Between two neighbouring blade guards of a drone the protective edge has a gap, and this piece bridges it. The guards end in round bosses, 4.9 mm across, whose flat seats face down at one height and stand 45.7 mm apart. Each has a hole 5.3 mm deep for a 1.7 mm thread-forming screw with a 3.2 mm head, driven from below. The worst load is a 10 N sideways push at the middle, from a hand or another craft, outdoors in rain. The ground is 52.8 mm below the seats. 20,000 a year are required.

Taken as a beam on two screws, the piece sees 10 x 45.7 / 4 = 114 N mm at its middle. A bar 3.2 mm wide and 4.2 mm high has a section modulus of about 5.8 mm³ sideways after draft and rounding, so the stress is about 20 MPa. Moulded PA6 bears that even when damp, and it takes knocks without cracking.

The bar rises 1.8 mm above the seats between the bosses. Its ends are hollowed to clear them, so the link also nests between the two guards.

An eye 5.8 mm across and 2.4 mm high lies under each boss. A counterbore 1.2 mm deep sinks part of the screw head and leaves 1.2 mm of plastic under it.

The underside is flat and forms the parting face. Everything above it tapers upward and the counterbores open downward, so the mould needs no slides.

The model, in CadQuery:

```python
"""Guard link."""

import math
import cadquery as cq

ARM_LENGTH = 110
DRAFT = 1
EYE_R = 77.7
EYE_D = 4.9
EYE_SEAT_Z = 52.8
LINK_W, LINK_LOW_Z, LINK_TOP_Z, LINK_EYE_D = 3.2, 50.4, 54.6, 5.8
LINK_Y = (ARM_LENGTH + EYE_R) * math.sqrt(0.5)
LINK_HALF = (ARM_LENGTH - EYE_R) * math.sqrt(0.5)
LINK_SCREW_D, LINK_HEAD_D, LINK_HEAD_H = 1.7, 3.5, 1.2


def lean(height, angle=DRAFT):
    """How far a drafted wall leans over its height."""
    return abs(height) * math.tan(math.radians(angle))


LINK_SCREWS = [(LINK_HALF, LINK_Y), (-LINK_HALF, LINK_Y)]


def cones(d, root_z, tip_z, draft=DRAFT):
    """A round boss or core pin at each link screw, d across at its root."""
    height = tip_z - root_z
    cone = cq.Solid.makeCone(
        d / 2,
        d / 2 - lean(height, draft),
        abs(height),
        cq.Vector(0, 0, root_z),
        cq.Vector(0, 0, height),
    )
    return cq.Workplane("XY").pushPoints(LINK_SCREWS).eachpoint(lambda loc: cone.moved(loc))


def link_bar():
    """The bar between two guards, with an eye under each guard's end."""
    return (
        cq.Workplane("XY", origin=(0, LINK_Y, LINK_LOW_Z))
        .rect(2 * LINK_HALF, LINK_W)
        .extrude(LINK_TOP_Z - LINK_LOW_Z, taper=2)
        .edges("|X and >Z")
        .fillet(1)
        .cut(cones(EYE_D + 0.5, LINK_TOP_Z + 1, EYE_SEAT_Z, 2))
        .union(cones(LINK_EYE_D, LINK_LOW_Z, EYE_SEAT_Z))
        # Counterbored screw holes
        .cut(cones(LINK_HEAD_D, LINK_LOW_Z, LINK_LOW_Z + LINK_HEAD_H))
        .cut(cones(LINK_SCREW_D + 0.3, LINK_LOW_Z, EYE_SEAT_Z))
    )


result = link_bar()
```
